This removable cheek closes the far side of a robot's forked elbow, whose arm is cast aluminium, and holds the support bearing, 115 mm outside and 13 mm wide, whose outer ring must float; a reducer across the fork locates the joint, and the bearing adds up to 1 kN radially. With positions from the elbow axis as (behind, above), the arm offers a flat face from 134 to 208 mm below it, 100 mm wide, with a 34 × 46 mm cable window at (27, −174) and a ledge that stands out along its lower end; the arm's outline there has a radius of about 69 mm round the axis. On a face 15 mm out sit a cable tray, on M3 screws at (8, −148), (46, −148) and (61.5, −18), and a cover, on M4 screws at (−42, 45), (44, 45), (−61.5, −6), (63, −2), (−18, −130), (69, −130), (−11, −196) and (65, −196). An M4 screw at (52, −196) on the same face holds the arm's earth lug. The output is 300 a year.

The outline continues the arm's cast skin, so the cheek is sand cast in A356 too, and milled on both faces to 15 mm.

The bearing's seat is 115.06 mm across and 13.4 mm deep. The ring can slide 0.4 mm along the axis, so the reducer alone locates the joint. A thin lip keeps the ring in, and about 10 mm of metal stands round the seat, less where the cover's screws enter.

The bearing also places the cheek. It goes on loose, centres itself and is then tightened by four M6 screws round the cable window, 150 and 182 mm below the axis. A dowel in a slot only sets its angle; a second dowel would fight the bearing. By friction the screws hold about 1.1 kN at the bearing, barely more than the load, so they need their full torque.

The window is carried through for the cables. A pocket of 60 × 56 mm leaves 5 mm of wall between window and bearing and saves weight. Tray, cover and earth lug get blind threads; the lug's seat is scraped bare of paint, or the arm isn't earthed.

CAD program (FreeCAD, mm):

```python
"""Elbow cheek. The origin is on the shoulder axis, in the arm's middle plane, 470 below the elbow axis; +x is behind, +y the far side and +z up."""

import math
import FreeCAD as App
import Part
from FreeCAD import Vector

ARM_LENGTH = 470
DRAFT, STOCK, LEAD, SEAM = 1.5, 2, 0.5, 0.5  # casting draft, machining stock, lead-in, gap between the cheek's lower end and the arm's ledge
PLAY = 0.04
SEAT_PLAY = 0.06  # round a support bearing's outer ring; with the bearing's C3 clearance it takes up its journal's run-out
FLOAT = 0.4  # end play of a support bearing's outer ring; the reducer alone locates each link along its axis
PITCH = {3: 0.5, 4: 0.7}
CLEARANCE = {6: 6.6}
COUNTERBORE = {6: 11}

TRAY = 1.5
HORN = 3.5
GAP = 62
BEARING = (90, 115, 13)
CHEEK_FACE = GAP + BEARING[2] + HORN - TRAY
EARS = ((8, -148), (46, -148), (61.5, -18))
ARM_ROWS = (
    (0, -87, 87, 70, 70, 3, 3, 2.5, 0.5), (20, -85, 86, 70, 70, 3, 3, 2.5, 0.5), (42, -77, 82, 70, 70, 3, 4, 2.5, 0.5),
    (64, -65, 79, 70, 70, 5, 6, 2.5, 0.5), (94, -50, 77, 70, 70, 8, 8, 2.5, 0.5), (125, -37, 76, 70, 70, 9, 9, 2.5, 0.5),
    (160, -28, 75, 71, 71, 9, 9, 2.5, 0.5), (205, -23, 75, 74, 76, 9, 9, 2.5, 0.5), (250, -23, 77, 80, 89, 9, 9, 2.5, 0.5),
    (300, -27, 80, 89, 102, 9, 9, 2.5, 0.5), (343, -34, 82, 95, 102, 9, 9, 2.5, 0.5), (375, -43, 82, 98, 102, 9, 9, 2.5, 0.5),
    (405, -53, 81, 99, 102, 9, 9, 2.5, 0.5), (435, -63, 78, 99, 102, 9, 9, 2.5, 0.5), (455, -69, 75, 99, 102, 9, 9, 2.5, 0.5),
    (470, -70, 72, 99, 102, 9, 9, 2.5, 0.5))
ARM_PAD = 262
ARM_WINDOW = (27, 296, 34, 46)
ARM_BOLTS, ARM_DOWEL = [(x, z) for x in (-3, 57) for z in (288, 320)], (-3, 304)
ARM_COVER_SCREWS = [(-42, 515), (44, 515), (-61.5, 464), (63, 468), (-18, 340), (69, 340), (-11, 274), (65, 274)]
ARM_EARTH = (52, 274)


def sin(angle):
    return math.sin(math.radians(angle))


def cos(angle):
    return math.cos(math.radians(angle))


def tan(angle):
    return math.tan(math.radians(angle))


def spun(profile, x, z):
    """The solid that a half section of (diameter, y) points sweeps about the line along y through x and z."""
    points = [Vector(d / 2, y, 0) for d, y in profile]
    face = Part.Face(Part.makePolygon(points + points[:1]))
    return face.revolve(Vector(0, 0, 0), Vector(0, 1, 0), 360).translated(Vector(x, 0, z))


def rounded(wide, long, r, level=0):
    """The outline of a rectangle with round corners, about the z axis."""
    x, y = wide / 2 - r, long / 2 - r
    arcs = [Part.makeCircle(r, Vector(cx, cy, level), Vector(0, 0, 1), start, start + 90)
            for cx, cy, start in ((x, y, 0), (-x, y, 90), (-x, -y, 180), (x, -y, 270))]
    edges = []
    for a, b in zip(arcs, arcs[1:] + arcs[:1]):
        edges += [a, Part.makeLine(a.Vertexes[-1].Point, b.Vertexes[0].Point)]
    return Part.Wire(edges)


def pad(at, size, high, draft=0):
    """A rounded rectangle extruded along -y; with draft it narrows on its way."""
    wide, long, r = size
    if draft:
        inset = high * tan(draft)
        floor = rounded(wide - 2 * inset, long - 2 * inset, r - inset, high)
        solid = Part.makeLoft([rounded(wide, long, r), floor], True, True)
    else:
        solid = Part.Face(rounded(wide, long, r)).extrude(Vector(0, 0, high))
    solid.Placement = App.Placement(Vector(*at), App.Rotation(Vector(1, 0, 0), 90))
    return solid


def tapped(x, z, d, depth):
    """A blind tapped hole in the cover face. It is drilled a little deeper."""
    drill_d = d - PITCH[d]
    bottom = CHEEK_FACE - depth - 2 * PITCH[d]
    return spun([(0, CHEEK_FACE), (d, CHEEK_FACE), (d, CHEEK_FACE - depth), (drill_d, CHEEK_FACE - depth),
                 (drill_d, bottom), (0, bottom - drill_d / 2 * tan(20))], x, z)


def cleared(x, z, d, sunk):
    """A counterbored clearance hole for a screw of size d."""
    return spun([(0, CHEEK_FACE), (COUNTERBORE[d], CHEEK_FACE), (COUNTERBORE[d], CHEEK_FACE - sunk),
                 (CLEARANCE[d], CHEEK_FACE - sunk), (CLEARANCE[d], GAP), (0, GAP)], x, z)


def arc(p, a, q, b):
    """An arc from p to q that leaves at the heading a and arrives at the heading b."""
    pull = math.dist(p, q) / 3 / math.cos(math.radians(b - a) / 4) ** 2
    return [p, (p[0] + pull * cos(a), p[1] + pull * sin(a)), (q[0] - pull * cos(b), q[1] - pull * sin(b)), q]


def corner(high, wide, r, crown, belly):
    """Where a corner of radius r meets the crowned end and the bellied side of a section, from the section's middle."""
    a, b, c, d = sin(crown) - sin(DRAFT), 1 - cos(belly), cos(DRAFT) - cos(crown), sin(belly)
    u, v = wide - r * (cos(belly) - sin(crown)), high - r * (cos(crown) - sin(belly))
    end, side = (u * d - b * v) / (a * d - b * c), (a * v - c * u) / (a * d - b * c)
    return (end * a, high - end * c), (wide - side * b, side * d)


def section(row):
    """The closed outline of one row. Its halves lean in from y = 0, where the moulds part."""
    at, low, high, near, far, r_low, r_high, crown, belly = row
    mid, half, edges = (low + high) / 2, (high - low) / 2, []
    for way, wide in ((-1, near), (1, far)):
        (p, q), (t, s) = (corner(half, wide, r, crown, belly) for r in (r_high, r_low))
        knots = [((0, half), -DRAFT), (p, -crown), (q, belly - 90), ((s[0], -s[1]), -90 - belly), ((t[0], -t[1]), crown - 180), ((0, -half), DRAFT - 180)]
        arcs = [arc(*start, *end) for start, end in zip(knots, knots[1:])]
        if way == 1:
            arcs = [poles[::-1] for poles in reversed(arcs)]
        for poles in arcs:
            curve = Part.BezierCurve()
            curve.setPoles([Vector(mid + h, way * y, at) for y, h in poles])
            edges.append(curve.toShape())
    return Part.Wire(edges)


def faired(rows):
    """Rows at even steps on a fair curve through the given ones."""
    steps = [math.hypot(b[0] - a[0], max(abs(v - u) for u, v in zip(a[1:5], b[1:5]))) for a, b in zip(rows, rows[1:])]
    rates = [[(v - u) / h for u, v in zip(a, b)] for a, b, h in zip(rows, rows[1:], steps)]
    slopes = [rates[0], *([2 * p * q / (p + q) if p * q > 0 else 0 for p, q in zip(a, b)] for a, b in zip(rates, rates[1:])), rates[-1]]
    out, count = [], min(max(round(sum(steps) / 11), 12), 30)
    for i in range(count):
        s, k = i * sum(steps) / (count - 1), 0
        while k < len(steps) - 1 and s > steps[k]:
            s, k = s - steps[k], k + 1
        t, h = s / steps[k], steps[k]
        out.append([(1 + 2 * t) * (1 - t) ** 2 * a + t * (1 - t) ** 2 * h * p + t * t * (3 - 2 * t) * b + t * t * (t - 1) * h * q
                    for a, b, p, q in zip(rows[k], rows[k + 1], slopes[k], slopes[k + 1])])
    return [out[0], *([(u + 6 * v + w) / 8 for u, v, w in zip(*three)] for three in zip(out, out[1:], out[2:])), out[-1]]


def barrel(row):
    """Half a turn of a row's outline about y: the round end of a link at a joint."""
    mid = (row[1] + row[2]) / 2
    half = Part.Face(section(row)).common(Part.makeBox(200, 400, 20, Vector(mid, -200, row[0] - 10)))
    return half.Faces[0].revolve(Vector(mid, 0, row[0]), Vector(0, -1, 0), 180)


def arm_skin():
    """A smooth solid through the arm's rows, with a barrel at the elbow."""
    rows = faired(ARM_ROWS)
    solid = Part.makeLoft([section(row) for row in rows], True, False, False, 8)
    return solid.fuse(barrel(rows[-1]))


# A slice of the skin, between the inner face and the cover face
low = ARM_PAD + SEAM
cheek = arm_skin().common(Part.makeBox(300, CHEEK_FACE - GAP, 600 - low, Vector(-150, GAP, low)))

# The casting's bore, a window for the harness and a pocket that lightens it
top = CHEEK_FACE + STOCK + 1
bore_d = BEARING[1] - 6
cuts = [spun([(0, top), (bore_d, top), (bore_d - 2 * 22 * tan(2), top - 22), (0, top - 22)], 0, ARM_LENGTH),
        pad((ARM_WINDOW[0], top, ARM_WINDOW[1] - 1), (ARM_WINDOW[2], ARM_WINDOW[3] - 2, 7), 22, 2),
        pad((23, top, 362), (60, 56, 6), top - GAP - 5, 3)]

# The bearing centres the cheek; the dowel in its slot only clocks it
seat_d, seat_floor = BEARING[1] + SEAT_PLAY, GAP + BEARING[2] + FLOAT
cuts.append(spun([(0, seat_floor), (seat_d, seat_floor), (seat_d, GAP + LEAD), (seat_d + 2 * LEAD, GAP), (0, GAP)], 0, ARM_LENGTH))
cuts.append(pad((ARM_DOWEL[0], GAP + 9, ARM_DOWEL[1]), (6 + PLAY, 8, 3), 9))

# Screws, cover screws, tray screws and earth stud
cuts += [cleared(x, z, 6, 6.5) for x, z in ARM_BOLTS]
cuts += [tapped(x, z, 4, 10) for x, z in ARM_COVER_SCREWS]
cuts += [tapped(x, ARM_LENGTH + z, 3, 8) for x, z in EARS]
cuts.append(tapped(*ARM_EARTH, 4, 9))

for tool in cuts:
    cheek = cheek.cut(tool)

result = cheek.removeSplitter()
Part.show(result)
```
